This cover closes the back of a 28 mm square stepper, carries its rear bearing and lets the wires out. Datum: the stator's rear face and the axis, backward positive.

- Stator bore: 16.2 mm. The rotor inside has an air gap of 0.1 mm.
- Bearing: 13 mm outside, from −1 to 4. It must slide axially against a wave washer pressed to 0.7 mm.
- Shaft: a lock nut 8.1 mm across turns behind the bearing up to 6; the shaft ends at 6.8 and should be shielded.
- Terminal board: horseshoe of 17 mm bore, 23.8 across flats, rear face at 3.0. Slack wires need 2.5 mm behind it. They are soldered before the cap goes on, and leave downward, 3 mm to the left seen from behind.
- Tie screws: M2.5, on a 23 mm square, heads seated at 4.
- Cable clamp below: two M2 screws at 2, ±8.25 sideways, reaching 3.5 mm in.
- A hand may push down with 100 N.

The wires are already soldered when this cap arrives, so their exit can't be a hole. It is a notch 4 mm wide, open toward the stator, and the cap slides on over them.

A boss of 16.17 mm enters the stator's bore by 1.5 mm and centres the bearing, and with it the rotor. The 13 mm seat is bored from that side in the same holding. It ends at 4.7, which leaves the washer its 0.7 mm.

The pocket round the boss is 5.8 mm deep, 2.8 mm beyond the board. The cap ends 7 mm behind the stator, so the shaft's end stays 0.2 mm inside. A 9 mm hole clears the lock nut.

The corners are cut back to 4 mm for the tie screws' heads. The clamp's threads lie where the octagonal pocket leaves the wall about 4.7 mm thick, against 1.6 mm at mid-side.

It is milled from 6061-T6 and anodised.

CAD program (OpenSCAD, mm):

```openscad
// Rear cap.

$fn = 96;

EPS = 0.01;
LEAD_IN = 0.3;
EDGE_BREAK = 0.2;
M2 = 2;
M2_PITCH = 0.4;
M2_5_CLEAR = 2.7;
MOTOR_W = 28;
MOTOR_CHAMFER = 2;
MOTOR_BLEND = 1.5;
STACK_L = 17;
REAR_CAP_L = 7;
MOTOR_PITCH = 23;
EAR_T = 4;
EAR_R = 3;
BACK_CHAMFER = 0.5;
SPIGOT_PLAY = 0.03;
STATOR_BORE = 16.2;
ROTOR_L = 6;
MAGNET_L = 1;
HUB_REAR = 1;
SPIGOT_D = STATOR_BORE - SPIGOT_PLAY;
SPIGOT_H = 1.5;
POCKET_AF = 24.8;
POCKET_R = 2;
REAR_POCKET = 5.8;
SHAFT_HOLE_D = 9;
BEARING_D = 13;
BEARING_W = 5;
WAVE_GAP = 0.7;
ROTOR_HALF = ROTOR_L + MAGNET_L / 2;
BEARING_OUT = ROTOR_HALF + HUB_REAR + BEARING_W - STACK_L / 2;  // how far the rear bearing reaches past the stack
REAR_SEAT = BEARING_OUT + WAVE_GAP;
LEAD_NOTCH_Y = 3;  // in the rear cap's underside
LEAD_NOTCH_W = 4;
CLAMP_SCREW_AT = 2;
CLAMP_SCREWS_Y = [-8.25, 8.25];  // tapped through the thick corners of the cap's wall
CLAMP_THREAD = 6.6;

// Depth of the tap drill's full diameter under a blind thread.
function drill_depth(pitch, thread) = thread + 1.6 * pitch;

// A bore from z = 0 downward, with a chamfer at its mouth.
module hole(d, depth, lead_in = 0) {
    translate([0, 0, -depth])
        cylinder(d = d, h = depth + EPS);
    if (lead_in > 0)
        translate([0, 0, -lead_in])
            cylinder(r1 = d / 2, r2 = d / 2 + lead_in + EPS, h = lead_in + EPS);
}

// A blind thread from z = 0 downward, and the core hole under it.
module tapped(d, pitch, thread) {
    hole(d, thread);
    hole(d - pitch, drill_depth(pitch, thread));
}

module octagon(across_flats) {
    rotate(22.5)
        circle(r = across_flats / 2 / cos(22.5), $fn = 8);
}

// A round post with both ends chamfered.
module post(r, length, bottom_chamfer, top_chamfer) {
    rotate_extrude()
        polygon([
            [0, 0],
            [r - bottom_chamfer, 0],
            [r, bottom_chamfer],
            [r, length - top_chamfer],
            [r - top_chamfer, length],
            [0, length]
        ]);
}

// The motor's outline, a square with blended chamfers, spanned by a post in each blend.
module motor_body(length, bottom_chamfer, top_chamfer) {
    far = MOTOR_W / 2 - MOTOR_BLEND;
    near = MOTOR_W - MOTOR_CHAMFER - MOTOR_BLEND * sqrt(2) - far;
    hull()
        for (sx = [-1, 1], sy = [-1, 1], p = [[far, near], [near, far]])
            translate([sx * p[0], sy * p[1], 0])
                post(MOTOR_BLEND, length, bottom_chamfer, top_chamfer);
}

// The cap before its seat, notch and holes are cut. z = 0 lies on the stack, and the bearing boss enters its bore.
module cap_blank(length, pocket, outer_chamfer) {
    difference() {
        motor_body(length, EDGE_BREAK, outer_chamfer);
        translate([0, 0, -EPS])
            linear_extrude(pocket + EPS)
                offset(r = POCKET_R) offset(delta = -POCKET_R)
                    octagon(POCKET_AF);
    }
    translate([0, 0, -SPIGOT_H])
        post(SPIGOT_D / 2, SPIGOT_H + pocket + EPS, LEAD_IN, 0);
}

difference() {
    cap_blank(REAR_CAP_L, REAR_POCKET, BACK_CHAMFER);

    // 624 seat, 13 H7: the bearing floats on its wave washer
    translate([0, 0, -SPIGOT_H])
        rotate([180, 0, 0])
            hole(BEARING_D, SPIGOT_H + REAR_SEAT, LEAD_IN);

    // the corners are cut back for the tie screws' heads
    for (sx = [-1, 1], sy = [-1, 1])
        translate([sx * (MOTOR_PITCH / 2 + EAR_R), sy * (MOTOR_PITCH / 2 + EAR_R), EAR_T])
            linear_extrude(REAR_CAP_L)
                offset(r = EAR_R)
                    square(2 * EAR_R, center = true);

    // open toward the stack, so that the cap goes on over the soldered cores
    translate([-LEAD_NOTCH_Y, -MOTOR_W / 2, -EPS])
        linear_extrude(REAR_POCKET + EPS)
            square([LEAD_NOTCH_W, MOTOR_W - POCKET_AF + 2], center = true);

    for (y = CLAMP_SCREWS_Y)
        translate([y, -MOTOR_W / 2, CLAMP_SCREW_AT])
            rotate([90, 0, 0])
                tapped(M2, M2_PITCH, CLAMP_THREAD);

    translate([0, 0, -SPIGOT_H - 1])
        cylinder(d = SHAFT_HOLE_D, h = SPIGOT_H + REAR_CAP_L + 2);

    for (sx = [-1, 1], sy = [-1, 1])
        translate([sx * MOTOR_PITCH / 2, sy * MOTOR_PITCH / 2, -1])
            cylinder(d = M2_5_CLEAR, h = REAR_CAP_L + 2);
}
```
